Design the upper finger grip of a spinning toy. It stands still in the hand while the body turns beneath it. All depths are below the rim of its grip face.

On the axis is a steel spindle, 1.49 mm thick, ending 1.5 mm down, with two grooves 0.095 mm deep and 0.6 mm wide that start 0.6 and 1.7 mm from its end. It must never come out. A ball bearing, 3 x 6 x 2 mm, lies 4.1 to 6.1 mm down; the grip carries its inner ring, 3.7 mm across outside, and must not touch the rest.

The body's cover has a boss, 8 mm across, with its top 4.0 mm down. The body may rise 0.5 mm before the grip stops that boss. The cover's roof is 4.7 mm down and thin, except for a solid flat edge at radius 12.0 to 12.8 mm.

Loads: 10 N anywhere on the face, without touching the roof, and a 1.5 m fall upside down at 20 g. Quantity: 300,000 a year.

Stiffness decides the material: 10 N on the edge should not tip it onto the cover. That is still to be tested with the body low, and I expect it to fail once the body has risen 0.5 mm. I use PP with 30% glass, injection moulded round the spindle, so that the plastic fills both grooves and locks it. A 1 mm hole in the face leaves room for the pin that holds the spindle down in the mould.

The face is 25.5 mm across and dished by 0.5 mm for a fingertip. Twelve arc slots take out mass. Four ribs, 1.2 mm thick, run beneath the solid spokes and reach 3.5 mm down, which is where the boss has to stop.

The skirt ends 3.7 mm down at radius 12.25 to 12.75 mm. In a hard landing the ribs meet the boss first, and the thin roof that carries it gives. After 0.5 mm (4.7 - 3.7 - 0.5) the skirt comes down on the cover's solid edge and spares the roof the rest.

For the bearing, a stub with four crush ribs measures 3.08 mm over the ribs, so it grips the 3 mm bore. Its shoulder is 3.6 mm across and touches the inner ring only.

The part in CadQuery (millimetres):

```python
"""Upper cap. The dished grip face looks up; its rim is at z = 0."""

import cadquery as cq

SEAM = 15  # the seam round the body, above the floor; heights (_H) count from this seam
SPINDLE_D = 1.49
SPINDLE_CHAMFER = 0.2
GROOVES, GROOVE_D, GROOVE_W, GROOVE_PITCH, GROOVE_START = 2, 1.3, 0.6, 1.1, 0.6  # rolled into each end, where they key the cap
UPPER_BORE = 3
BEARING_T = 2
RING_WALL = 0.35
UPPER_BEARING_H = 21.9
UPPER_BOSS_R = 4
UPPER_BOSS_H = (22.4, 24)
END_FLOAT = 0.5
UPPER_CAP_D, UPPER_CAP_T, UPPER_CAP_H, CAP_DISH = 25.5, 3.7, 28, 0.5
CAP_WALL, CAP_BOSS_D, CAP_PIP, CAP_FLOOR = 1.1, 4.6, 1, 1
UPPER_CAP_SLOTS = [(5, 6.3), (7.4, 8.7), (9.9, 11.4)]
UPPER_CAP_SPOKE = 2
UPPER_CAP_RIB_T = 1.2
STUB_RIBS, STUB_PRESS = 4, 0.08  # crush ribs along the spindle grip the upper bearing's inner ring
LOWER_CAP_D = 29
SPINDLE_L = SEAM + UPPER_CAP_H - CAP_DISH - 2 * CAP_FLOOR
GROOVE_STARTS = [GROOVE_START + k * GROOVE_PITCH for k in range(GROOVES)]
GROOVE_STARTS += [SPINDLE_L - start - GROOVE_W for start in GROOVE_STARTS]


def turned(profile):
    """A solid of revolution from (radius, height) corners; a third number rounds that corner."""
    solid = (
        cq.Workplane("XZ")
        .polyline([corner[:2] for corner in profile])
        .close()
        .revolve(360, (0, 0, 0), (0, 1, 0))
    )
    for r, h, size in (corner for corner in profile if len(corner) == 3):
        solid = (
            solid.edges("%CIRCLE")
            .filter(lambda e: abs(e.radius() - r) < 1e-4 and abs(e.Center().z - h) < 1e-4)
            .fillet(size)
        )
    return solid


def cap_windows(rings, spokes, spoke_w, corner, depth):
    """Arc-shaped openings between the rings and spokes of a cap."""
    sketch = cq.Sketch()
    for inner, outer in sorted(rings, reverse=True):
        sketch = sketch.circle(outer).circle(inner, mode="s")
    for k in range(spokes // 2):
        sketch = sketch.rect(LOWER_CAP_D, spoke_w, angle=k * 360 / spokes, mode="s")
    return cq.Workplane("XY").placeSketch(sketch).extrude(-depth).edges("|Z").fillet(corner)


def make_spindle():
    spindle = (
        cq.Workplane("XY")
        .circle(SPINDLE_D / 2)
        .extrude(SPINDLE_L)
        .edges("%CIRCLE")
        .chamfer(SPINDLE_CHAMFER)
    )
    for start in GROOVE_STARTS:
        groove = (
            cq.Workplane("XY", origin=(0, 0, start))
            .circle(SPINDLE_D)
            .circle(GROOVE_D / 2)
            .extrude(GROOVE_W)
        )
        spindle = spindle.cut(groove)
    return spindle


def spindle_in_cap():
    """The spindle as it stands in the upper cap's mould."""
    return make_spindle().translate((0, 0, -CAP_DISH - CAP_FLOOR - SPINDLE_L))


r, boss, plate = UPPER_CAP_D / 2, CAP_BOSS_D / 2, -CAP_DISH - CAP_WALL
end = UPPER_BEARING_H - UPPER_CAP_H
shoulder, land = end + BEARING_T, UPPER_BORE / 2 + RING_WALL - 0.05
ribs = UPPER_BOSS_H[1] + END_FLOAT - UPPER_CAP_H

cap = turned([(0, -CAP_DISH), (4.2, -CAP_DISH), (9.3, 0), (r - 0.05, 0, 0.5), (r, -UPPER_CAP_T), (r - 0.5, -UPPER_CAP_T), (r - CAP_WALL, 0.4 - UPPER_CAP_T),
              (r - CAP_WALL - 0.05, -CAP_WALL), (9.3, -CAP_WALL), (4.2, plate), (boss + 0.05, plate, 0.4), (boss, ribs),
              (land, shoulder), (0, shoulder)])

rib = (
    cq.Workplane("XZ")
    .polyline([(1, -0.8), (r - 0.6, -0.8), (r - 0.6, ribs + 0.6), (UPPER_BOSS_R + 4, ribs), (1, ribs)])
    .close()
    .extrude(UPPER_CAP_RIB_T / 2, both=True)
)
for turn in (0, 90, 180, 270):
    cap = cap.union(rib.rotate((0, 0, 0), (0, 0, 1), turn))

crush_rib = (
    cq.Workplane("XY", origin=(UPPER_BORE / 2, 0, end))
    .polyline([(-1.2, -0.55), (-0.3, -0.5), (0.1, -0.1), (0.1, 0.1), (-0.3, 0.5), (-1.2, 0.55)])
    .close()
    .extrude(BEARING_T)
)
stub = crush_rib
for k in range(1, STUB_RIBS):
    stub = stub.union(crush_rib.rotate((0, 0, 0), (0, 0, 1), k * 360 / STUB_RIBS))
grip = (UPPER_BORE + STUB_PRESS) / 2
stub = stub.intersect(turned([(0, shoulder), (grip, shoulder), (grip, end + 0.5), (grip - 0.2, end), (0, end)]))

pip = cq.Workplane("XY").circle(CAP_PIP / 2).extrude(-(CAP_DISH + CAP_FLOOR + 0.1))
cap = (
    cap.union(stub)
    .cut(cap_windows(UPPER_CAP_SLOTS, 4, UPPER_CAP_SPOKE, 0.4, 2))
    .cut(spindle_in_cap())
    .cut(pip)
)

result = cap
```
